A fogger of 17 kg with its petrol tilts in a yoke, and this part carries it. Datum: the tilt axis; x forward, y left, z up.

The fogger's base is 220 mm wide, with its underside at z -31, on a pad squeezed to 4 mm. Two M5 screws at x -70 and 56, z -3, enter its right face, to keep it from sliding.

The yoke's cheeks stand with inner faces at y ±122.7 and rise to z 52. The cradle tilts about 15 degrees each way between them. Tapped M8 bosses 7.9 mm thick will be welded on to fill the gap. Their pivot screws at z 0 and lock screws at z 28 poke up to 2 mm past the bosses.

A strap over the fogger comes down on four M6 screws at x ±17, y ±130, whose ends and nuts reach 16 mm below their seat at z 81. Bumps: 3 g. Outdoors. 60 a year.

The fogger drops in from above, so this is an open channel: a floor, two arms, and an ear on each arm for the strap. All of it folds from one blank of 4.8 mm S235.

The arms stand 221 mm apart inside. At 220 mm, just the fogger's width, it would have no play, and the coating on both arms takes about 0.2 mm. So the left arm stands 1 mm further out than the right one, which the fogger is screwed to, and about 0.8 mm is left to drop it in. The strap's holes lie evenly about the middle all the same.

The left boss is asked of its designer 6.4 mm thick instead of 7.9. Of that, 1 mm makes up for the arm. The other 0.5 mm lets the cradle into the yoke: over its bosses it is 244.9 mm wide. Without that 0.5 mm it would be 245.4 mm, just the gap between the cheeks, and the coating on bosses and cheeks takes about 0.3 mm. The lock screws draw the cheeks onto the bosses.

Bumps give 17 x 9.81 x 3 = 500 N. Even if that acted in the middle of the 221 mm floor, the 86 mm wide section would see 85 MPa, against a yield of 235.

The ears' tops lie at z 81, so the strap's nuts and screw ends pass over the yoke's cheeks at full tilt. The arms taper from 86 to 52 mm toward them.

The right arm widens into a wing, from x -86 to 76, with 5.5 mm holes for the two screws that hold the fogger lengthwise. Its lower edge sits just above the bend, so it stays flat when the arm is folded. The M8 positions have 9 mm holes, into which the screws' ends can run: up to 2 mm on the right, and up to 3.5 mm behind the thinner left boss, which is still 1.3 mm short of the arm's inner face. The bosses are welded on before powder coating.

CAD program (FreeCAD, mm):

```python
"""Cradle. About the tilt axis. The wing on its right arm is screwed to the fogger's base."""

import math
import FreeCAD as App
import Part
from FreeCAD import Vector

PLATE = 4.76
CLEAR = {3: 3.4, 4: 4.5, 5: 5.5, 6: 6.6, 8: 9, 10: 11}  # clearance holes
TILT_LOCK_UP = 28
FOGGER_HALF = 110
FOGGER_PLAY = 1  # the left arm stands so far off the fogger, to let it drop in
FOGGER_FLOOR = -31
BED = 4
CRADLE_BASE, CRADLE_TOP, CRADLE_EAR = 86, 81, 141
CRADLE_WING, WING_SCREWS = (-86, 76, -29, 30), ((-70, -3), (56, -3))
STRAP_WIDE = 52
STRAP_SCREW_X = 17
STRAP_SCREW_Y = 130

YZ = App.Rotation(Vector(1, 1, 1), 120)  # x along y, normal +x
XZ = App.Rotation(Vector(1, 0, 0), 90)  # y along z, normal -y


def contour(*corners):
    """A flat outline through corners (x, y) or (x, y, radius)."""
    runs = []
    for before, corner, after in zip(corners[-1:] + corners[:-1], corners, corners[1:] + corners[:1]):
        at, radius = Vector(corner[0], corner[1], 0), corner[2] if len(corner) > 2 else 0
        back = (Vector(before[0], before[1], 0) - at).normalize()
        on = (Vector(after[0], after[1], 0) - at).normalize()
        half = back.getAngle(on) / 2
        reach = radius / math.tan(half)
        runs.append((at + back * reach, at + (back + on).normalize() * (radius / math.sin(half) - radius), at + on * reach))
    edges = []
    for (start, middle, end), following in zip(runs, runs[1:] + runs[:1]):
        if (end - start).Length > 1e-6:
            edges.append(Part.Arc(start, middle, end).toShape())
        if (following[0] - end).Length > 1e-6:
            edges.append(Part.LineSegment(end, following[0]).toShape())
    return Part.Face(Part.Wire(edges))


def extruded(face, rotation, start, amount):
    """The face turned onto its plane, moved along the normal to start, and extruded."""
    normal = rotation.multVec(Vector(0, 0, 1))
    placed = face.transformed(App.Placement(normal * start, rotation).toMatrix())
    return placed.extrude(normal * amount)


def rectangle(x0, x1, y0, y1):
    return [(x0, y0), (x1, y0), (x1, y1), (x0, y1)]


def strap_screws():
    return [(x * STRAP_SCREW_X, y * STRAP_SCREW_Y) for x in (-1, 1) for y in (-1, 1)]


out, bottom, ear = FOGGER_HALF + PLATE, FOGGER_FLOOR - BED - PLATE, CRADLE_TOP - PLATE
left = out + FOGGER_PLAY  # the left arm's outer face, for a boss 6.4 thick
x0, x1, z0, z1 = CRADLE_WING

# The section of folded sheet: its inside radius is one thickness
section = contour(
    (-CRADLE_EAR, ear),
    (-out, ear, PLATE),
    (-out, bottom, 2 * PLATE),
    (left, bottom, 2 * PLATE),
    (left, ear, PLATE),
    (CRADLE_EAR, ear),
    (CRADLE_EAR, CRADLE_TOP),
    (left - PLATE, CRADLE_TOP, 2 * PLATE),
    (left - PLATE, bottom + PLATE, PLATE),
    (-FOGGER_HALF, bottom + PLATE, PLATE),
    (-FOGGER_HALF, CRADLE_TOP, 2 * PLATE),
    (-CRADLE_EAR, CRADLE_TOP),
)
cradle = extruded(section, YZ, -CRADLE_BASE / 2, CRADLE_BASE)

corners = [(CRADLE_BASE / 2, bottom - 1), (CRADLE_BASE / 2, z0), (STRAP_WIDE / 2, ear - 10), (STRAP_WIDE / 2, CRADLE_TOP + 1)]
outline = contour(*corners, *[(-x, z) for x, z in corners[::-1]])
cradle = cradle.common(extruded(outline, XZ, -CRADLE_EAR, 2 * CRADLE_EAR))

wing = extruded(contour(*[(*corner, 3) for corner in rectangle(x0, x1, z0, z1)]), XZ, FOGGER_HALF, PLATE)
for x, z in WING_SCREWS:
    wing = wing.cut(Part.makeCylinder(CLEAR[5] / 2, PLATE + 2, Vector(x, -out - 1, z), Vector(0, 1, 0)))
cradle = cradle.fuse(wing).removeSplitter()

for z in (0, TILT_LOCK_UP):
    cradle = cradle.cut(Part.makeCylinder(CLEAR[8] / 2, 2 * left + 2, Vector(0, -left - 1, z), Vector(0, 1, 0)))
for x, y in strap_screws():
    cradle = cradle.cut(Part.makeCylinder(CLEAR[6] / 2, PLATE + 2, Vector(x, y, ear - 1)))

result = cradle
Part.show(result)
```
